- Holds the master switch, stop button and charging socket of a petrol crop helicopter, where a person standing on its left can reach them through a window in the shell.
- Two M4 posts carry it. Take the upper rear one as datum, x forward and z up: the other is at x = 92, z = -40.
- The window shows x = -6 to 81, from z = -6 downward.
- Stop button: M16 thread, 30 mm mushroom head.
- Master switch: M12 bush, body 15 mm wide and 26 mm high behind the panel, nut 14 mm across flats.
- Charging socket: M12 thread, 15 mm body, the same nut.
- A hurried hand may push the stop button with 50 N.
- Rain, dust, petrol vapour.
- 200 a year.

Three bought controls with threaded necks need only a flat sheet with holes. I laser-cut 2 mm 5052, then tumble it to take the edges off, since hands come near.

The stop button goes to the rear at x = 15, z = -30, the switch at x = 44, z = -28 and the socket at x = 66, z = -36. All three lie inside the window. The mushroom head stays 6 mm clear of the switch's nut, and the bodies of switch and socket are 7 mm apart.

The button lies 21.5 mm off the line between the posts, so 50 N bends the sheet there with 1.08 N m. If only 10 mm of width at each post carried it, that would be 81 MPa, well below what 5052-H32 stands.

Holes are 0.2 mm over the threads, and 4.5 mm at the posts. The sheet is 108 × 58 mm with one corner cut off.

CAD program (FreeCAD, mm):

```python
"""Switch panel. Drawn flat: x runs forward and y up, and the upper rear post, the brief's datum, is at (-246, 378). The outer face lies on z = 0."""

import math
import FreeCAD as App
import Part
from FreeCAD import Vector

PANEL_OUTLINE = [(-254, 328, 5), (-146, 328, 5), (-146, 350, 5), (-190, 386, 5), (-254, 386, 5)]  # the switch panel, behind the window in the shell
PANEL_SHEET = 2
PANEL_SCREWS = [(-246, 378), (-154, 338)]
STOP_BUTTON, MASTER_SWITCH, CHARGE_SOCKET = (-231, 348, 16), (-202, 350, 12), (-180, 342, 12)  # x, z, thread
CLEAR = {2.5: 2.9, 3: 3.4, 4: 4.5, 5: 5.5, 6: 6.6}  # clearance holes


def rounded(corners):
    """A closed wire of lines and arcs through corners (u, v, radius)."""
    points = [Vector(u, v, 0) for u, v, radius in corners]
    arcs = []
    for k, (c, p) in enumerate(zip(corners, points)):
        a = (points[k - 1] - p).normalize()
        b = (points[(k + 1) % len(points)] - p).normalize()
        half = math.acos(a.dot(b)) / 2
        leg = c[2] / math.tan(half)
        arcs.append((p + a * leg, p + (a + b).normalize() * (c[2] / math.sin(half) - c[2]), p + b * leg))
    edges = []
    for k, (start, middle, end) in enumerate(arcs):
        edges.append(Part.Arc(start, middle, end).toShape())
        after = arcs[(k + 1) % len(arcs)][0]
        edges.append(Part.LineSegment(end, after).toShape())
    return Part.Wire(edges)


panel = Part.Face(rounded(PANEL_OUTLINE)).extrude(Vector(0, 0, PANEL_SHEET))

holes = []
for x, z, d in (STOP_BUTTON, MASTER_SWITCH, CHARGE_SOCKET):
    holes.append(Part.makeCylinder(d / 2 + 0.1, PANEL_SHEET + 2, Vector(x, z, -1)))
for x, z in PANEL_SCREWS:
    holes.append(Part.makeCylinder(CLEAR[4] / 2, PANEL_SHEET + 2, Vector(x, z, -1)))

result = panel.cut(holes)
Part.show(result)
```
